Two people lift a 43 kg robot by a bar along each side of its body, and the same bars hold a rear cross member and small instruments that fitters will add or shift on site. With the body's front wall as zero and rearward positive, each bar lies in a 32 × 32 mm recess, open above and at both ends, that runs to 370 mm; M6 screws come through the side wall at 20, 185 and 350 mm, 17 mm above the recess floor, and a 30 mm wide cross member meets the bar's inner face with its centre at 685 mm. The front lifter grips each bar about 175 mm ahead of the wall with 163 N, above a tyre whose top is 73 mm below the recess floor; the place is warm and damp, and 20 bars are used yearly.

Instruments that move call for a fixing at any point, so I use a 30 × 30 slotted profile in black anodised 6063. Slot nuts take the body screws, the cross member and whatever is added later, and the only work is a saw cut and its deburring. The section leaves 2 mm of room in the recess, which lets water run out at the ends.

The length is 900 mm, from 200 mm ahead of the front wall to 700 mm behind it. The front end gives a hand its grip, and the rear end finishes flush with the cross member. A hand centred 25 mm from the front end closes over the saw cut, whose edges would be sharp straight from the saw: both ends have their edges broken by 0.5 mm, those of slots and bores too.

Lifting bends the bar at the first screw: 163 N × 195 mm = 32 Nm. On a section modulus of 2,005 mm³ that is 16 MPa, so the stock section needs no stiffening.

The model, in build123d:

```python
"""Side rail. z runs rearward from its front end; the body's front wall is at z = 200."""

from build123d import *

SIDES = (-1, 1)  # left, right
PROFILE, PROFILE_R, CORE_D, VOID_D, VOID_AT = 30, 2, 6.8, 3.8, 11.6
SLOT = [(4.1, 15), (4.1, 12.8), (8.25, 12.8), (8.25, 9.5), (4.75, 6)]  # half a slot
HALF = PROFILE / 2
RAIL_L, END_BREAK = 900, 0.5
X, Y, Z = Vector(1, 0, 0), Vector(0, 1, 0), Vector(0, 0, 1)
FOOT = (Align.CENTER, Align.CENTER, Align.MIN)
CUT = Mode.SUBTRACT


def at(point, way=Z, across=None):
    """A place whose z axis points along way."""
    return Location(Plane(origin=point, x_dir=across or (X if abs(Vector(way).X) < 0.9 else Y), z_dir=way))


def corners(centre, span):
    return [(centre[0] + s * span[0] / 2, centre[1] + e * span[1] / 2) for s in SIDES for e in SIDES]


def rods(d, starts, way, length, mode=Mode.ADD):
    with Locations(*[at(p, way) for p in starts]):
        Cylinder(d / 2, length, align=FOOT, mode=mode)


def rod(d, z0, z1, mode=Mode.ADD):
    rods(d, [(0, 0, z0)], Z, z1 - z0, mode)


def holes(d, starts, way, length):
    rods(d, starts, way, length, CUT)


def level(points, z):
    return [(x, y, z) for x, y in points]


def prism(points, plane, height, mode=Mode.ADD):
    """Extrudes an outline along its plane's normal; (u, v, r) is a corner rounded to r."""
    with BuildSketch(mode=Mode.PRIVATE) as outline:
        Polygon(*[p[:2] for p in points], align=None)
        for p in points:
            if len(p) == 3:
                fillet(outline.vertices().sort_by_distance((*p[:2], 0))[0], p[2])
    extrude(plane * outline.sketch, height, dir=plane.z_dir, mode=mode)


def profile_outline():
    """The section's corners; the four outer ones are rounded."""
    side = [(HALF, HALF, PROFILE_R), *SLOT, *[(-u, v) for u, v in SLOT[::-1]]]
    out = []
    for _ in range(4):
        out += side
        side = [(-p[1], p[0], *p[2:]) for p in side]
    return out


PROFILE_VOIDS = corners((0, 0), (2 * VOID_AT, 2 * VOID_AT))
length = RAIL_L
thread = 0

with BuildPart() as bar:
    prism(profile_outline(), Plane.XY, length)
    rod(CORE_D, 0, length, CUT)
    holes(VOID_D, level(PROFILE_VOIDS, 0), Z, length)
    if thread:
        rod(8, 0, thread, CUT)
    ends = bar.edges().group_by(Axis.Z)
    chamfer(ends[0] + ends[-1], END_BREAK)  # a lifter's hand closes over the saw cut

result = bar.part
```
